Design the knob with which a child switches a walking robot to forward, stop or reverse.

It sits on a slide switch inside the motor box. Take the top of the switch body as datum. The switch's lever is 3 mm square, stands 4 mm up and moves 3 mm each way from the middle against about 3 N. The switch has its own end stops, and they should end the travel. The box's top wall lies from 1.8 to 3.2 mm above the datum, with a slot 15.2 mm long and 6 mm wide centred over the lever. Under the wall there are 5.5 mm free in front of the lever's middle and as much behind it.

The knob must not come out through the slot, and the slot should stay covered in all three positions. Indoor use, 50,000 a year.

A plate under the wall and a knob through the slot do both jobs in one ABS moulding.

The plate is 22 × 8 × 1.2 mm. It is 2 mm wider than the slot, so it can't be pulled out. With the lever 3 mm over, it still reaches 11 − 3 = 8 mm past the slot's middle, where the slot ends at 7.6. Lying just above the switch, it keeps about 0.5 mm to the wall.

The knob is 8 × 5.6 mm, 0.2 clear of the slot on each side. At full travel its end is 0.6 mm short of the slot's end, so the switch stops first. It stands about 2.6 mm out of the box, with three grooves across its top for a fingertip.

A 3.2 mm square socket, 4 mm deep, takes the lever from below. It opens on the same side as the plate, so the mould needs no slide.

The part in FreeCAD (millimetres):

```python
"""Slider. A ribbed knob on a plate that covers its slot. z = 0 is the plate's underside, 0.1 above the top of the switch body."""

import math
import FreeCAD as App
import Part
from FreeCAD import Vector

DRAFT = 0.6
PLAY = 0.1
LEVER, LEVER_HEIGHT = 3, 4
SLIDER_PLATE = (22, 8, 1.2)
SLIDER_KNOB = (8, 5.6, 5.7)


def pad(length, width, z, corner=0):
    x, y = length / 2 - corner, width / 2 - corner
    centres = [Vector(x, y, z), Vector(-x, y, z), Vector(-x, -y, z), Vector(x, -y, z)]
    if not corner:
        return Part.makePolygon(centres + centres[:1])
    arcs = [Part.makeCircle(corner, centre, Vector(0, 0, 1), 90 * i, 90 * (i + 1))
            for i, centre in enumerate(centres)]
    edges = []
    for arc, following in zip(arcs, arcs[1:] + arcs[:1]):
        start = arc.valueAt(arc.LastParameter)
        end = following.valueAt(following.FirstParameter)
        edges += [arc, Part.makeLine(start, end)]
    return Part.Wire(edges)


def drawn(length, width, z0, z1, corner=0):
    """An outline drawn from z0 to z1, narrowing by the mould's draft."""
    inset = abs(z1 - z0) * math.tan(math.radians(DRAFT))
    start = pad(length, width, z0, corner)
    end = pad(length - 2 * inset, width - 2 * inset, z1, corner - inset if corner else 0)
    return Part.makeLoft([start, end], True, True)


(length, width, thick), (knob, knob_width, height) = SLIDER_PLATE, SLIDER_KNOB
part = drawn(length, width, 0, thick, 1)
part = part.fuse(drawn(knob, knob_width, thick, height, 0.5)).removeSplitter()
for x in (-2, 0, 2):
    part = part.cut(Part.makeCylinder(0.4, width, Vector(x, -width / 2, height), Vector(0, 1, 0)))
part = part.cut(drawn(LEVER + 2 * PLAY, LEVER + 2 * PLAY, 0, LEVER_HEIGHT))

result = part.removeSplitter()
Part.show(result)
```
